- Leads 5 W from a processor chip to an aluminium post beside it, under a robot's camera ring.
- Datum: the arm's vertical axis; heights from the ground.
- Chip: its face is at x = -67, from y = -24.5 to 9.5, heights 304 to 326. A soft thermal pad, 1.5 mm thick when pressed, goes on it.
- Post: 20 mm square, its face at x = -56, centred on y = 49, with an upright slot for M4 nuts.
- Room: the arm's round foot, radius 42, does not turn, but must stay clear. The camera ring's underside is at 337.
- No load but its own weight. Still, warm air, partly inside a box.
- Made twice a year.

Heat has to go sideways past the chip's edge to the post, so the part is an L of bare 6061, which conducts at about 167 W/mK. Paint would only insulate the contact.

The toe faces the chip over 26 mm and ends at x = -65.5, which leaves 1.5 mm for the pad. Over 525 mm² a pad of 6 W/mK costs 2.4 K. The bar that goes on to the post is 5 x 22 mm. Its free 30 mm cost 5 x 0.030 / (167 x 0.00011) = 8 K.

Two M4 holes, 10 mm apart one above the other, meet the post's slot, so the height can be set before tightening. The outline is milled in one go from above. Its one inside corner has a 6 mm radius for the cutter. About 9 mm of air is left to the arm's foot.

The part in OpenSCAD (millimetres):

```openscad
// Heat bridge. Leads the ring FPGA's heat through a gap pad into the post beside it, and so down to the arm plate

$fn = 96;

RAIL = 20;
HALF = RAIL / 2;
COVE = 6;
RING_POSTS = [[25, -76], [25, 76], [-66, 49]];
FPGA_BOX_X = [-81, -52];
BRIDGE_T = 5;
BRIDGE_Z = [302, 324];
BRIDGE_TOE = [-17, 9];
BRIDGE_GAP = 1.5;
BRIDGE_BOLT = 5;
FPGA_CHIP_H = 7;
CLEAR_M4 = 4.5;
eps = 0.01;

FPGA_FACE = FPGA_BOX_X[0] + 7 + FPGA_CHIP_H;
BRIDGE_X = RING_POSTS[2][0] + HALF;
BRIDGE_Y = RING_POSTS[2][1];
BRIDGE = [
    [FPGA_FACE + BRIDGE_GAP, BRIDGE_TOE[0]],
    [BRIDGE_X + BRIDGE_T, BRIDGE_TOE[0]],
    [BRIDGE_X + BRIDGE_T, BRIDGE_Y + HALF],
    [BRIDGE_X, BRIDGE_Y + HALF],
    [BRIDGE_X, BRIDGE_TOE[1]],
    [FPGA_FACE + BRIDGE_GAP, BRIDGE_TOE[1]]
];
BRIDGE_BOLTS = [for (side = [-1, 1])
    [BRIDGE_Y, (BRIDGE_Z[0] + BRIDGE_Z[1]) / 2 + side * BRIDGE_BOLT]];

// An outline whose inside corner is round for the mill.
module coved(points) {
    offset(r = -COVE) offset(delta = COVE) polygon(points);
}

module bridge() {
    difference() {
        translate([0, 0, BRIDGE_Z[0]])
            linear_extrude(BRIDGE_Z[1] - BRIDGE_Z[0])
                coved(BRIDGE);

        for (p = BRIDGE_BOLTS)
            translate([BRIDGE_X - eps, p[0], p[1]])
                rotate([0, 90, 0])
                    cylinder(d = CLEAR_M4, h = BRIDGE_T + 2 * eps);
    }
}

bridge();
```
